On top of a camera boat stands a short round turret with a beacon, and this part joins its tube to the domed acrylic cap that holds the lamp. The tube below is 55 mm outside and 50 mm in the bore; the cap's shoulder, 54 mm across, sits 16 mm above the tube's end, its spigot is 49.8 mm across and 5 mm long, and its hollow is 46 mm wide at the mouth, through which the lamp's lead must pass. It sits in spray, carries only the cap, should keep the cap from turning or lifting, and is wanted once a year.

Every face that matters, save the screw's thread, is round and concentric, so this is a lathe job in 6061-T6, turned in two set-ups, then drilled and tapped from the side, and polished.

Below, a spigot of 49.8 mm enters the tube by 5 mm with 0.1 mm of play all round, enough for adhesive. The body is 56 mm across, so it covers the tube's edge by half a millimetre. Above, a recess of 50 mm takes the cap's spigot. It is 6 mm deep, 1 mm more than the spigot, so the cap seats on its shoulder. Between the two, the bore is 46 mm, level with the cap's hollow. The lead still passes a 1 mm gap under the cap's spigot, and a square step of 2 mm where the collar's own spigot ends in the tube; the edges of both must be deburred, so that they don't chafe it.

An M3 thread runs through the 3 mm wall, 13 mm above the tube. The cap's spigot covers 11 to 16 mm there, so a set screw bears fully on it. But that spigot is only 1.9 mm of acrylic, which a set screw at its usual torque can crack: epoxy in the 0.1 mm of play round the spigot must hold the cap, and the screw is turned in only until it touches. A groove 2 wide and 1 deep runs round the lower part, and outer edges have 0.5 mm chamfers.

The part in CadQuery (millimetres):

```python
"""Collar."""

import cadquery as cq

TURRET_D = 55
TURRET_WALL = 2.5
COLLAR_D = 56
COLLAR_H = 16
COLLAR_BORE = 46
SPIGOT_H = 5
COLLAR_SCREW_ANGLE, COLLAR_GROOVE = -25, (54, 2.5, 4.5)  # diameter, from and to

TURRET_BORE = TURRET_D - 2 * TURRET_WALL
SPIGOT_R = TURRET_BORE / 2 - 0.1
COLLAR_OUTSIDE = [
    (SPIGOT_R - 0.5, -SPIGOT_H),
    (SPIGOT_R, 0.5 - SPIGOT_H),
    (SPIGOT_R, 0),
    (COLLAR_D / 2 - 0.5, 0),
    (COLLAR_D / 2, 0.5),
    (COLLAR_D / 2, COLLAR_H - 0.5),
    (COLLAR_D / 2 - 0.5, COLLAR_H),
]
COLLAR_INSIDE = [
    (TURRET_BORE / 2 + 0.5, COLLAR_H),
    (TURRET_BORE / 2, COLLAR_H - 0.5),
    (TURRET_BORE / 2, COLLAR_H - SPIGOT_H - 1),
    (COLLAR_BORE / 2, COLLAR_H - SPIGOT_H - 1),
    (COLLAR_BORE / 2, -SPIGOT_H),
]

screw_hole = (
    cq.Workplane("YZ", origin=(COLLAR_D / 2, 0, COLLAR_H - SPIGOT_H / 2 - 0.5))
    .circle(3 / 2)
    .extrude(-((COLLAR_D - TURRET_BORE) / 2 + 0.1))
    .rotate((0, 0, 0), (0, 0, 1), COLLAR_SCREW_ANGLE)
)

root, low, high = COLLAR_GROOVE
groove = (
    cq.Workplane("XY", origin=(0, 0, low))
    .circle(COLLAR_D)
    .circle(root / 2)
    .extrude(high - low)
)

collar = (
    cq.Workplane("XZ")
    .polyline(COLLAR_OUTSIDE + COLLAR_INSIDE)
    .close()
    .revolve(360, (0, 0, 0), (0, 1, 0))
    .cut(groove)
    .cut(screw_hole)
)

result = collar
```
